On top of an overhead trolley, something must tie its two side plates together and carry four guide rollers. Take the trolley's middle as datum. The side plates are centred 18.5 mm to either side, with M6 threads in their top edges 30 mm fore and aft. The rollers hang below on M10 studs, 77 mm out and 55 mm fore and aft. The studs have 15 mm of thread, and the rollers' undersides are 71 mm above the track's floor. The track's walls are 194 mm apart inside, and 20 mm of height is free above the side plates. Below is a 60 mm slot: should wheels and axle fail, this piece must keep the trolley, loaded with 2.2 kN, from falling through. The yearly number is 200.

One flat plate is to do all three jobs; the third, the catching, sets its thickness and its steel. I take 8 mm S355, laser-cut, tumbled and zinc plated; it leaves 12 mm of height for nuts and stud ends.

The outline is an H, 180 x 136 mm, with an arm out to each roller and an 84 mm waist. It clears the walls by 7 mm a side, and is three times as wide as the slot.

If the trolley drops, it lands on the rollers. Half the load, 1.1 kN, then acts on each side, 58.5 mm outside the side plate's screws. Their two holes leave 71 mm of width there, so that gives 1.1 kN x 58.5 mm / (71 x 8²/6) = about 85 MPa, a quarter of the yield of S355. With the whole load on one side it is 170 MPa, still under half. This covers a standing load, not the blow of the drop.

That blow is too much for a thinner plate of plain steel. The fall brings 2.2 kN x 71 mm = 156 J. 5 mm S235 would just bear the standing load hung in the middle, at 218 MPa. Bending past its yield, though, it would resist with only 71 x 5²/4 x 235 MPa / 58.5 mm = 1.78 kN a side, 3.57 kN in all. It would have to give way by 156 J / (3.57 - 2.2 kN) = 114 mm, but the arms reach out only 58.5 mm: they would fold up, and the trolley could fall through.

8 mm S355 resists with 71 x 8²/4 x 355 MPa / 58.5 mm = 6.9 kN a side, 13.8 kN in all, and stops the trolley after bending about 13.5 mm. With the whole load on one side it bends about 33 mm, so one loaded trolley must be dropped that way before the plate is relied on. The studs stand 7 mm above the plate, which asks for thin M10 nuts, 5 mm high; the M6 screws are 20 mm long.

The stud holes are 10.3 mm and the screw holes 6.6 mm. Corners have a 10 mm radius.

The part in FreeCAD (millimetres):

```python
"""Roller plate. Ties the cheeks and carries the guide rollers."""

import FreeCAD as App
import Part
from FreeCAD import Vector

CLEAR = {3: 3.4, 4: 4.5, 5: 5.5, 6: 6.6, 8: 9, 10: 11}
RAIL_W = 210
RAIL_T = 8  # wall and flange
CHEEK_IN = 11
CHEEK_T = 15
TOP_SCREW_Y = 30
ROLLER_D = 40
ROLLER_X, ROLLER_Y = RAIL_W / 2 - RAIL_T - ROLLER_D / 2, 55
ROLLER_PLATE_T = 8  # of S355, to catch the trolley if wheels and axle fail


def corners(x, y):
    return [(i * x, j * y) for i in (-1, 1) for j in (-1, 1)]


def both_sides(points):
    """An outline from its right half, given from the bottom up."""
    return [*points, *[(-u, v) for u, v in points[::-1]]]


def raise_(points, amount, r=0):
    """A plate of the given outline, with its upright edges rounded if asked."""
    points = [Vector(u, v, 0) for u, v in points]
    solid = Part.Face(Part.makePolygon(points + points[:1])).extrude(Vector(0, 0, amount))
    if r:
        solid = solid.makeFillet(r, [e for e in solid.Edges if e.BoundBox.ZLength > amount / 2])
    return solid


def bore(shape, points, d, depth):
    """Round holes through a plate that stands on z = 0."""
    return shape.cut([Part.makeCylinder(d / 2, depth, Vector(u, v, 0)) for u, v in points])


x, y = ROLLER_X + 13, ROLLER_Y + 13
plate = raise_(both_sides([(30, -42), (60, -y), (x, -y), (x, 28 - y), (42, -10), (42, 10), (x, y - 28), (x, y), (60, y), (30, 42)]), ROLLER_PLATE_T, 10)
plate = bore(plate, corners(ROLLER_X, ROLLER_Y), 10.3, ROLLER_PLATE_T)
plate = bore(plate, corners(CHEEK_IN + CHEEK_T / 2, TOP_SCREW_Y), CLEAR[6], ROLLER_PLATE_T)

result = plate
Part.show(result)
```
